This gear drives the last reducer of a robot's wrist from a module 1 pinion of 35 teeth whose axis is 44 mm away, running in grease at up to 3,100 rpm with 1.4 N m; 400 are needed a year. The reducer's hollow input shaft is 38 mm outside and has four M3 threads, 10 mm deep, on a 33.5 mm circle; measured from its end, the reducer's cover lies 4 mm below and the chamber's roof 8.5 mm above, in a chamber 72 mm across. A 27 mm tube that turns at another speed passes through the middle.

The centre distance fixes the tooth count: 2 × 44 − 35 = 53, so the wheel is 55 mm over its teeth and fits the 72 mm chamber. The tooth force is only 1.4 / 0.0265 = 53 N, but the teeth run fast, so I hob them in 16MnCr5 and case-harden them against wear.

Height is short. The wheel is 7 mm thick and hangs 3 mm down over the shaft's end, in a ground 38 mm recess that centres it. That leaves 1 mm to the reducer's cover. The remaining 4 mm web takes four M3 screws, whose heads stay 1.5 mm under the roof.

At 2 kN each the screws hold 4 × 2,000 × 0.12 × 0.0168 = 16 N m by friction, so no key is needed. The 28 mm bore clears the tube by 0.5 mm.

The model, in build123d:

```python
"""Tool wheel. Its axis is z, and the end of the reducer's input shaft lies at z = -74, with the chamber's roof above it."""

import math
from collections import namedtuple
from build123d import *

LEAD = 0.5  # lead-in chamfer
ROUGH_EDGE = 1
CLEAR = {3: 3.4, 4: 4.5, 5: 5.5, 6: 6.6, 8: 9, 10: 11, 12: 13.5}
SINK = {3: 6, 4: 8, 5: 9.5, 6: 11, 8: 14, 12: 20}
X, Y, Z = Vector(1, 0, 0), Vector(0, 1, 0), Vector(0, 0, 1)
CUT = Mode.SUBTRACT


def facing(at, out):
    """The plane through a point that looks along out."""
    return Plane(at, x_dir=Y if abs(out.X) > 0.9 else X, z_dir=out)


def level(z):
    return Plane.XY.offset(z)


def evenly(count, first=0):
    return tuple(first + k * 360 / count for k in range(count))


def circle_on(plane, pcd, angles, centre=(0, 0)):
    """Points of a bolt circle."""
    return [plane.from_local_coords(Vector(*polar(pcd / 2, a)) + Vector(*centre)) for a in angles]


def corners(points):
    """The corner circles (u, v, r) of an anticlockwise polygon of (u, v, radius); r is negative in a hollow corner."""
    circles = []
    for before, here, after in zip(points[-1:] + points[:-1], points, points[1:] + points[:1]):
        a, b, c = (Vector(*p[:2]) for p in (before, here, after))
        one, two = (b - a).normalized(), (c - b).normalized()
        r = math.copysign(here[2], one.cross(two).Z)
        centre = b + Z.cross(one + two) * (r / (1 + one.dot(two)))
        circles.append((centre.X, centre.Y, r))
    return circles


def oblong(u0, u1, v0, v1, r):
    return corners([(u0, v0, r), (u1, v0, r), (u1, v1, r), (u0, v1, r)])


def band(circles, grow=0.0):
    """The outline that runs anticlockwise round the circles, moved outward by grow."""
    rims = [(Vector(u, v), r + grow) for u, v, r in circles]
    if len(rims) == 1:
        return Wire.make_circle(rims[0][1], Plane(rims[0][0]))
    normals = []
    for (a, ra), (b, rb) in zip(rims, rims[1:] + rims[:1]):
        way, s = (b - a).normalized(), (ra - rb) / (b - a).length
        normals.append(way * s + way.cross(Z) * math.sqrt(1 - s * s))
    edges = []
    for k, (centre, r) in enumerate(rims):
        come, go, (ahead, r_ahead) = normals[k - 1], normals[k], rims[(k + 1) % len(rims)]
        edges.append(Edge.make_tangent_arc(centre + come * r, Z.cross(come), centre + go * r))
        edges.append(Edge.make_line(centre + go * r, ahead + go * r_ahead))
    return Wire(edges)


def slab(planes, circles, levels, first=0, last=0):
    """An outline carried through levels (place, grow), with its first and last edge rounded."""
    levels = [v if isinstance(v, tuple) else (v, 0) for v in levels]
    solid = Solid.make_loft([planes(w) * band(circles, grow) for w, grow in levels], ruled=True)
    for r, (w, _) in ((first, levels[0]), (last, levels[-1])):
        if r:
            solid = solid.fillet(r, edges_on(solid, planes(w)))
    return solid


def edges_on(shape, plane):
    return [e for e in shape.edges() if all(abs(plane.to_local_coords(e @ t).Z) < 1e-3 for t in (0, 0.4, 1))]


def turned(profile, plane=Plane.XY):
    """A closed profile of (radius, height) or (radius, height, corner radius), revolved about the plane's axis."""
    face = Face(Wire.make_polygon([(p[0], 0, p[1]) for p in profile]))
    for r, h, corner in (p for p in profile if len(p) == 3):
        face = face.fillet_2d(corner, [face.vertices().sort_by_distance((r, 0, h))[0]])
    return Solid.revolve(face, 360, Axis.Z).transform_shape(plane.reverse_transform)


def stepped(steps, z):
    """The (radius, height) line of steps (diameter, up to height) that starts at z."""
    line = []
    for d, top in steps:
        line += [(d / 2, z), (d / 2, top)]
        z = top
    return line


def lathe_profile(z0, outside, inside=(), lead=LEAD):
    """Stepped outside and bore from z0 upward, every outer corner with its lead-in chamfer."""
    loop = stepped(outside, z0) + stepped(inside or [(0, outside[-1][1])], z0)[::-1]
    profile = []
    for a, b, c in zip(loop[-1:] + loop[:-1], loop, loop[1:] + loop[:1]):
        one, two = Vector(*b) - Vector(*a), Vector(*c) - Vector(*b)
        if b[0] and one.cross(two).Z > 0 and min(one.length, two.length) > 2.2 * lead > 0:
            profile += [tuple(Vector(*b) - one.normalized() * lead)[:2], tuple(Vector(*b) + two.normalized() * lead)[:2]]
        else:
            profile.append(b)
    return profile


Flat = namedtuple("Flat", "name at out size corner above", defaults=(25, 8))
Seat = namedtuple("Seat", "name at out d depth rough above lead", defaults=(0, 0, 0, 0))
Holes = namedtuple("Holes", "name spots out d depth thread tap pitch sink above ream flat", defaults=(0, 0, 0, None, 0, False, False))
Bevel = namedtuple("Bevel", "name at out side size length")  # at is the middle of the edge between the faces that look along out and side
Rim = namedtuple("Rim", "name at out outline size mouth", defaults=(ROUGH_EDGE, False))  # the chamfer round the outline of a face, or round the mouth of a hole in it


def passing(name, spots, out, size, depth, sunk=0, above=0):
    return Holes(name, spots, out, CLEAR[size], depth + 1, sink=(SINK[size], sunk) if sunk else None, above=above)


def hole_profile(h):
    drill = round(h.d - 0.2 * h.ream, 1)
    bottom = h.depth + 1.5 * h.ream
    steps = [h.sink] * bool(h.sink) + [(h.tap, h.thread)] * bool(h.tap) + [(h.d, h.depth)] * h.ream + [(drill, bottom)]
    return [(0, h.above), *stepped([(d, -deep) for d, deep in steps], h.above), (0, -bottom - 0.3 * drill * (not h.flat))]


def machine(cuts):
    """Takes the machined features out of the part that is being built."""
    for c in cuts:
        if isinstance(c, Flat):
            u, v = c.size[0] / 2, c.size[1] / 2
            add(slab(facing(c.at, c.out).offset, oblong(-u, u, -v, v, c.corner), (0, c.above)), mode=CUT)
        elif isinstance(c, Seat):
            r = c.d / 2
            mouth = [(r + c.lead, 0), (r, -c.lead)] if c.lead else [(r, c.above)]
            add(turned([(0, c.above), *mouth, (r, -c.depth), (0, -c.depth)], facing(c.at, c.out)), mode=CUT)
        elif isinstance(c, Bevel):
            along = c.out.cross(c.side) * c.length
            corner = Vector(c.at) - along / 2
            add(Solid.extrude(Face(Wire.make_polygon([corner, corner - c.out * c.size, corner - c.side * c.size])), along), mode=CUT)
        elif isinstance(c, Rim):
            planes, s = facing(c.at, c.out).offset, c.size
            if c.mouth:
                add(slab(planes, c.outline, [(-2 * s, -s), (s, 2 * s)]), mode=CUT)
            else:
                add(slab(planes, c.outline, [(-2 * s, 2 * s), (0, 2 * s)]) - slab(planes, c.outline, [(-2 * s, s), (0, -s)]), mode=CUT)
        else:
            add([turned(hole_profile(c), facing(p, c.out)) for p in c.spots], mode=CUT)


Wave = namedtuple("Wave", "small big step face cover small_pcd small_angles small_screw big_pcd big_angles big_screw shaft bore start end cam")
WAVE_25 = Wave(85, 110, 15, 32, 35, 74, evenly(8, 22.5), 4, 102, evenly(6), 4, 38, 29, 3, 39, 62)
J6_WHEEL = 53
WHEEL_Z = (-77, -70)
J6_FACE = -113
WRIST_TUBE_D = 27
BELT_PITCH = 5
GROOVE = (3.175, 2.1)
GROOVE_MOUTH = 0.5  # ISO 13050 H5M: this radius takes the root of the belt's tooth
Round = namedtuple("Round", "profile cuts teeth", defaults=((), None))
Gear = namedtuple("Gear", "module count z0 z1")
BACKLASH = 0.08


def gear_face(module, count):
    """Involute teeth, 20 degrees, one of them on +x."""
    pitch, tip, root = module * count / 2, module * (count / 2 + 1) + 0.02, module * (count / 2 - 1.25)
    base = pitch * math.cos(math.radians(20))

    def half_angle(r):
        involute = [math.tan(a) - a for a in (math.radians(20), math.acos(min(base / r, 1)))]
        return math.degrees((math.pi * module / 2 - BACKLASH) / (2 * pitch) + involute[0] - involute[1])

    low = root + 0.35 * module
    flank = [(root, half_angle(low) + math.degrees(0.3 * module / root))] + [(r, half_angle(r)) for r in (low + (tip - low) * k / 4 for k in range(5))]
    edges, step = [], 360 / count
    for middle in evenly(count):
        rise, fall = [polar(r, middle - a) for r, a in flank], [polar(r, middle + a) for r, a in flank[::-1]]
        edges += [Edge.make_spline([Vector(*p) for p in rise]), Edge.make_three_point_arc(rise[-1], polar(tip, middle), fall[0]),
                  Edge.make_spline([Vector(*p) for p in fall]), Edge.make_line(fall[-1], polar(root, middle + step - flank[0][1]))]
    return Face(Wire(edges))


def pulley_d(count):
    return round(count * BELT_PITCH / math.pi - 1.14, 1)


def groove_foot(count):
    return pulley_d(count) / 2 - GROOVE[1] + GROOVE[0] / 2


def pulley_face(count):
    """Round grooves with rounded mouths, one of them on +x."""
    with BuildSketch() as section:
        Circle(pulley_d(count) / 2)
        with PolarLocations(groove_foot(count), count):
            Circle(GROOVE[0] / 2, mode=CUT)
        fillet(section.vertices(), GROOVE_MOUTH)
    return section.face()


J6_SHAFT_END = J6_FACE + WAVE_25.end
WHEEL_SCREWS = circle_on(level(WHEEL_Z[1]), (WAVE_25.shaft + WAVE_25.bore) / 2, evenly(4, 45))
TOOL_WHEEL = Round(lathe_profile(WHEEL_Z[0], [(J6_WHEEL + 2, WHEEL_Z[1])], [(WAVE_25.shaft, J6_SHAFT_END), (WRIST_TUBE_D + 1, WHEEL_Z[1])], 0.3),
                   [passing("screws", WHEEL_SCREWS, Z, 3, WHEEL_Z[1] - J6_SHAFT_END)], Gear(1, J6_WHEEL, *WHEEL_Z))
piece = TOOL_WHEEL

with BuildPart() as part:
    add(turned(piece.profile))
    teeth = piece.teeth
    if isinstance(teeth, Gear):
        gaps = Face(Wire.make_circle(teeth.module * (teeth.count / 2 + 3)), [gear_face(teeth.module, teeth.count).outer_wire()])
        extrude(gaps.translate(Z * teeth.z0), teeth.z1 - teeth.z0, dir=Z, mode=CUT)
    elif teeth:
        gaps = Face(Wire.make_circle(pulley_d(teeth.count) / 2 + 1), [pulley_face(teeth.count).outer_wire()])
        extrude(gaps.translate(Z * teeth.z0), teeth.z1 - teeth.z0, dir=Z, mode=CUT)
    machine(piece.cuts)

result = part.part
```
